- Covers the front and left of a turning ball screw on a moving head, and carries the head's cable plug.
- Origin on the screw's axis, x right, y up. Depths are from the head plate's face.
- It lies on two blocks whose fronts are 27 mm deep and whose left sides are at x = -16. M3 screws pass through both at x = -11, y = -96 and 2. The lower block begins at y = -102.
- Inside runs a nut's lug, to x = -15.5 and 26 mm deep. The carriage passes the front from x = 0 to the right.
- Plug: 14 mm wide, x = -16 to -2, from y = 14 up, with an M3 thread at (-9, 18). Wires leave its back from y = 22.5 up.
- It rides with the head at 1.5 m/s. 40 a year.

Weight on the head costs acceleration, and this piece only keeps cables off the screw, shields its left side and holds a plug. So it is an angle of 1 mm 5052-H32, lasered, bent once, tumbled and anodised.

The front flange ends at x = -2, 2 mm short of the carriage. From there to the right only the carriage and its nozzle plate hide the screw. When they are up 40 mm, their lower edge is at y = -63 and the screw's end at y = -87, so 24 mm of turning screw lie open in front. The cover is therefore no safety guard: the module may run only behind the host's guard, with the guard's switches in the stop chain. Its inside lies on the blocks at 27 mm, 1 mm in front of the nut's lug. The side flange stands at x = -17 inside, 1.5 mm from the lug, and reaches back to 1 mm from the head plate. It therefore needs no fit there.

The cover runs from y = -102 to 22. The upper edge stops there so that the plug's wires can go straight back over it to the motor, without a cut-out.

It needs no screws of its own to the head: the blocks' left screws pass through two 3.4 mm holes and clamp it. A third hole takes the plug's screw from behind. The bend has an inside radius of 1 mm, equal to the sheet.

CAD program (FreeCAD, mm):

```python
"""Head cover. Angle of thin sheet over the ball screw; z = 0 is the inside of its front flange."""

import FreeCAD as App
import Part
from FreeCAD import Vector
import math

UP = Vector(0, 0, 1)
CLEAR = {3: 3.4, 4: 4.5, 5: 5.5, 6: 6.6}


def grid(xs, ys):
    return [(x, y) for x in xs for y in ys]


def row(count, pitch, middle=0):
    return [middle + (k - (count - 1) / 2) * pitch for k in range(count)]


def at_z(points, z):
    return [Vector(x, y, z) for x, y in points]


HEAD_LEFT = -16
HOUSING_T, HOUSING_H, FOOT_Y, BEARING_Y = 12, 27, -102, -4
HOUSING_SCREW_X = row(2, 22)
FOOT_SCREW_X = [*HOUSING_SCREW_X, 41]
COVER_T = 1
COVER_RIGHT = -2
COVER_TOP = 22
HEAD_PLUG = (-9, 14)


def bore(shape, points, way, d, depth):
    """Round holes into the face that looks along way."""
    return shape.cut([Part.makeCylinder(d / 2, depth, p, -way) for p in points])


def housing_holes(xs, y):
    return grid(xs, [y + HOUSING_T / 2])


def head_screw_spots():
    return housing_holes(FOOT_SCREW_X, FOOT_Y) + housing_holes(HOUSING_SCREW_X, BEARING_Y)


def cover_screw_spots():
    return [p for p in head_screw_spots() if p[0] < 0]


def plug_screw_spot():
    return HEAD_PLUG[0], HEAD_PLUG[1] + 4


t = COVER_T


def at(x, z):
    return Vector(x, FOOT_Y, z)


def bend(r):
    """A right-angled bend of radius r, from the front flange to the side flange."""
    s = r * math.sqrt(0.5)
    return Part.Arc(at(HEAD_LEFT, r - t), at(HEAD_LEFT - s, s - t), at(HEAD_LEFT - r, -t)).toShape()


front = Part.makePolygon([at(HEAD_LEFT, 0), at(COVER_RIGHT, 0), at(COVER_RIGHT, t), at(HEAD_LEFT, t)])
side = Part.makePolygon([
    at(HEAD_LEFT - 2 * t, -t),
    at(HEAD_LEFT - 2 * t, 1 - HOUSING_H),
    at(HEAD_LEFT - t, 1 - HOUSING_H),
    at(HEAD_LEFT - t, -t),
])
profile = Part.Wire(front.Edges + [bend(2 * t)] + side.Edges + [bend(t)])
cover = Part.Face(profile).extrude(Vector(0, COVER_TOP - FOOT_Y, 0))
cover = bore(cover, at_z([*cover_screw_spots(), plug_screw_spot()], t), UP, CLEAR[3], t)

result = cover
Part.show(result)
```
